An orchard machine's bonnet is bonded together from a top, a grille, lamps and two sides. This is the right side. Datum: sprocket axis (x forward), middle plane, ground (z up), in mm.

- It begins at x 618. Its outer face is 288 from the middle.
- In front it turns a 70 radius corner into the nose and ends 222 from the middle. The nose has a 775 radius in plan and is foremost at x 1,679, z 706; below that it leans back by 8.5°.
- A steel louvre bonds to its inside, with its outer face 284.15 from the middle. Behind the windows it has slots 10 wide, one every 26.
- The bonnet's M8 screws, at (838, 684) and (1,412, 356), must be reached from outside.
- 0.35 m³/s of cooling air leaves here.
- The grille shows round the corner.
- Sun, rain and branches.
- 300 a year; we can't laminate.

A curved panel of over a metre, 300 times a year, without laminating: that points to vacuum forming, which needs only one cheap tool. ASA stands up to sunlight without paint. The skin is 3.7 mm, which leaves 0.15 mm for the adhesive in front of the louvre.

Four windows let the air out. Together they open about 0.076 m², but the louvre's slots leave only 10 / 26 of that, about 0.029 m², so it passes them at 0.35 / 0.029 = 12 m/s. That is too fast: sharp-edged slots then take ½ × 1.1 × (12 / 0.6)² = 220 Pa. The 360 W fan moves 0.7 m³/s for both sides, and at 40% efficiency it has only 360 × 0.4 / 0.7 = 206 Pa, which the radiator needs too. So as drawn less than 0.35 m³/s leaves here, and the louvre must change, not this part: steel mesh of 2 mm wire with 10 mm openings behind the windows, and slats only where they hold the screws. Mesh leaves (10 / 12)² = 69% open, about 0.053 m², so the air passes at 6.6 m/s and takes about 67 Pa. Whether the rest is enough for the radiator must be measured on the first machine. The first and the last window lie over the two screws, so a key reaches them.

So much opening weakens the panel. The border round the windows therefore stands 5.5 mm proud, which stiffens it, and its flanks slope 1 in 2 so that the part leaves the tool.

After forming, a router trims the outline, the windows, the notch for the lamp and the opening where the grille comes round the corner.

The part in build123d (millimetres):

```python
"""Right bonnet side."""

import functools
import math
from build123d import *

BONNET_Y = 288
BONNET_X = 618
SKIN = 3.7
NOSE_AT, NOSE_LEAN, NOSE_R, NOSE_CORNER_R, CHEEK_FRONT_Y, CHIN_Z = (1679, 706), 8.5, 775, 70, 222, 282
CHEEK = [(BONNET_X, 596), (1010, 580, 500), (1195, 435, 340), (1291, 261, 8), (1560, CHIN_Z, 300), (1720, CHIN_Z), (1720, 526), (1545, 568, 25),
         (1519, 603, 18), (1589, 717, 3), (1480, 757, 700), (1150, 807, 2000), (BONNET_X, 797)]
BEZEL_H, BEZEL_RUN, BEZEL_EDGE_R = 5.5, 2, 20
BEZEL = [(790, 645, 25), (1010, 606, 420), (1240, 470, 450), (1378, 292, 12), (1520, 376, 20), (1498, 508, 30), (1240, 674, 700), (1000, 737, 900), (745, 732, 14)]
VENT_R = 6.5
VENTS = [[(806, 659), (886, 649), (853, 720), (771, 722)], [(922, 639), (1027, 605), (992, 705), (893, 718)],
         [(1076, 583), (1235, 497), (1199, 659), (1043, 700)], [(1294, 439), (1386, 306), (1508, 383), (1486, 492), (1258, 636)]]
GRILLE_BAR_H = 62
GRILLE_BARS_Z = (-428, -226)
GRILLE_WINDOW_X = -76


def edges_through(corners, closed=True):
    """Lines from corner to corner, joined by tangent arcs where a corner has a radius."""
    points, count, ends = [Vector(*c[:2]) for c in corners], len(corners), []
    for k, corner in enumerate(corners):
        here = points[k]
        if len(corner) < 3 or not corner[2] or not closed and k in (0, count - 1):
            ends.append((here, None, here))
            continue
        back, on = (points[k - 1] - here).normalized(), (points[(k + 1) % count] - here).normalized()
        half = math.radians(back.get_angle(on)) / 2
        reach = corner[2] / math.tan(half)
        ends.append((here + back * reach, here + (back + on).normalized() * (corner[2] / math.sin(half) - corner[2]), here + on * reach))
    edges = []
    for k, (start, middle, end) in enumerate(ends):
        if middle is not None:
            edges.append(Edge.make_three_point_arc(start, middle, end))
        if closed or k < count - 1:
            following = ends[(k + 1) % count][0]
            assert (following - end).dot(points[(k + 1) % count] - points[k]) > 0, f"the radii at {corners[k]} don't fit"
            edges.append(Edge.make_line(end, following))
    return edges


def face_of(edges):
    face = Face(Wire(edges))
    return face if face.normal_at().Z > 0 else -face


def outline(corners):
    return face_of(edges_through(corners))


def shifted(corners, by, closed=True):
    """The corners moved to the right of their run: outward, if they go counter-clockwise."""
    points, moved = [Vector(*c[:2]) for c in corners], []
    for k, corner in enumerate(corners):
        before = (points[k] - points[k - 1]).normalized() if closed or k else None
        after = (points[(k + 1) % len(points)] - points[k]).normalized() if closed or k < len(points) - 1 else before
        before = after if before is None else before
        normal = Vector(before.Y + after.Y, -before.X - after.X).normalized()
        point = points[k] + normal * (by / normal.dot(Vector(after.Y, -after.X)))
        radius = corner[2] + math.copysign(1, before.cross(after).Z) * by if len(corner) > 2 else 0
        moved.append((point.X, point.Y, radius))
    return moved


def across(face, y0, y1):
    """A face of the side view, drawn out from y0 to y1."""
    return Solid.extrude(Plane.XZ.offset(-y0) * face, (0, y1 - y0, 0))


NOSE = Location((NOSE_AT[0], 0, NOSE_AT[1]), (0, NOSE_LEAN, 0))


@functools.cache
def nose(inset):
    """The bonnet's sides and leaning nose, so far inside their skin."""
    with BuildPart() as body:
        with BuildSketch(Plane(NOSE).offset(-700)) as plan:
            with Locations((-NOSE_R, 0)):
                Circle(NOSE_R - inset)
            Rectangle(1300, 2 * (BONNET_Y - inset), align=(Align.MAX, Align.CENTER), mode=Mode.INTERSECT)
            fillet(plan.vertices().filter_by(lambda v: v.X > -200 and abs(v.Y) > 1), NOSE_CORNER_R - inset)
        extrude(amount=900)
    return body.part


def raised_panel(corners, inset):
    grow = -inset * math.tan(math.atan(1 / BEZEL_RUN) / 2)
    with BuildPart() as panel:
        loft([Plane.XZ.offset(BONNET_Y - inset + rise) * outline(shifted(corners, grow + BEZEL_RUN * (BEZEL_H - 1 - rise))) for rise in (-2, BEZEL_H)], ruled=True)
        fillet(panel.faces().sort_by(Axis.Y)[0].edges(), BEZEL_EDGE_R - inset)
    return panel.part


def cheek_body(inset):
    """The right side of the nose with the raised panel round its vents."""
    return nose(inset) + raised_panel(BEZEL, inset)


def vent_outlines():
    return [outline([(*corner, VENT_R) for corner in vent]) for vent in VENTS]


def cheek_outline():
    """The side as it is trimmed: four vents, and a window where the grille comes round the corner."""
    low, high = GRILLE_BARS_Z[0] + GRILLE_BAR_H, GRILLE_BARS_Z[1]
    with BuildSketch() as trimmed:
        add(outline(CHEEK))
        add(vent_outlines(), mode=Mode.SUBTRACT)
        add(Location(NOSE_AT, -NOSE_LEAN) * outline([(GRILLE_WINDOW_X + 8, low, 14), (120, low), (120, high), (GRILLE_WINDOW_X, high, 22)]), mode=Mode.SUBTRACT)
    return trimmed.face()


with BuildPart() as cheek:
    add(cheek_body(0))
    add(cheek_body(SKIN), mode=Mode.SUBTRACT)
    add(across(cheek_outline(), -BONNET_Y - 20, -CHEEK_FRONT_Y), mode=Mode.INTERSECT)

result = cheek.part
```
